Between a toy robot's upper arm and its forearm, one link must both bend and swivel. All distances are from the bending pin, which is 2.5 mm across (2.485 to 2.515). The upper arm is a fork with a slot 7.2 mm wide and 5.4 mm deep behind the pin; its front and top faces lie 7 mm from the pin, and the forearm bends up by 90 degrees between them. The forearm's end wall runs from 9.05 to 10.65 mm, with an 8.2 mm bore, and turns endlessly; behind it a rubber ring of 8 mm bore and 1.5 mm cord is to be squeezed to 1.2 mm as a brake. The bend must hold 0.05 N m by itself, and the link must stand a 90 N pull. It is used indoors by children. With two in each toy, 200,000 are needed a year.

I make both joints in one ABS moulding. For the bend it has a tongue 7 mm thick and 10 mm high, whose eye of 2.46 +0.015/-0.05 mm is tight on the pin and is the brake. I expect 0.25 N m in the middle of that band, where the interference is 0.0575 mm. At its loose end the thinnest pin has only 0.010 mm, which gives 0.043 N m and misses the 0.05. Before it is made, the eye's upper limit must come down from 2.475 to 2.47 mm; that leaves 0.015 mm and 0.065 N m, and the eye must be gauged.

A 17 mm disc, 1.9 mm thick, comes next. It lies against the fork's front or top face at the ends of the bend, and hides the forearm's bore. Beyond it an 8 mm neck passes through the wall, and an 11 mm flange squeezes the ring.

A core runs up the stub and on into the tongue, to keep the walls even; it is 4.4 mm across at its tip and about 4.7 in the neck. That leaves about 33 mm² in the neck, so a 90 N pull gives 2.7 MPa. The mould parts along the swivel's axis, with one slide for the core.

CAD program (CadQuery, mm):

```python
"""Elbow."""

import cadquery as cq

WALL = 1.6
DRAFT = 1.0
KNURL = 0.04  # interference of the eye on its smooth pin, as drawn
LEAD = 0.4  # lead-in chamfer of pegs, spigots, pins and holes
PIN_D = 2.5
PIN_HOLE = PIN_D - KNURL
CORD, RING_ROOM = 1.5, 1.2
LARGE_RING = 8.0
THRUST = 0.05  # play that a ring takes up

ARM_R = 7.0  # half the width of the upper arm
ELBOW_T = 7.0
ELBOW_R = 5.0
SWIVEL_D, SWIVEL_T, STUB_D, STUB_FLANGE_D = 17.0, 1.9, LARGE_RING, LARGE_RING + 2 * CORD
ELBOW_FACE = -ARM_R - 0.1


def swivel(face):
    """Disc, neck and flange of a swivel about y; the disc begins at face, and the stub runs on toward -y."""
    neck = face - SWIVEL_T
    flange = neck - THRUST - WALL - RING_ROOM
    dish = 0.3  # draft on the faces
    section = [
        (0, face),
        (SWIVEL_D / 2, face - dish),
        (SWIVEL_D / 2, neck + dish / 2),
        (STUB_D / 2, neck),
        (STUB_D / 2, flange),
        (STUB_FLANGE_D / 2, flange - dish / 5),
        (STUB_FLANGE_D / 2, flange - WALL + dish),
        (0, flange - WALL),
    ]
    return cq.Workplane("XY").polyline(section).close().revolve(360, (0, 0, 0), (0, 1, 0))


# the tongue is widest at x = 0, and drafted toward both ends
outline = (
    cq.Sketch()
    .polygon([
        (ELBOW_FACE - 1, ELBOW_R + 0.1),
        (ELBOW_FACE - 1, -ELBOW_R - 0.1),
        (ELBOW_R, -ELBOW_R + 0.1),
        (ELBOW_R, ELBOW_R - 0.1),
        (ELBOW_FACE - 1, ELBOW_R + 0.1),
    ])
    .vertices(">X")
    .fillet(ELBOW_R - 0.2)
)
pin_hole = cq.Workplane("YZ").circle(PIN_HOLE / 2).extrude(ELBOW_T, both=True)
tongue = (
    cq.Workplane("YZ")
    .placeSketch(outline)
    .extrude(ELBOW_T / 2, both=True, taper=DRAFT)
    .cut(pin_hole)
    .faces("<X or >X")
    .edges(cq.selectors.RadiusNthSelector(0))
    .chamfer(0.75 * LEAD)
)

# the core runs on into the tongue, which is thus a box in section
core = (
    cq.Workplane("XZ", origin=(0, -3, 0))
    .circle((STUB_D - 2 * WALL - 0.4) / 2)
    .extrude(32, taper=-DRAFT)
)

result = swivel(ELBOW_FACE).union(tongue).cut(core)
```
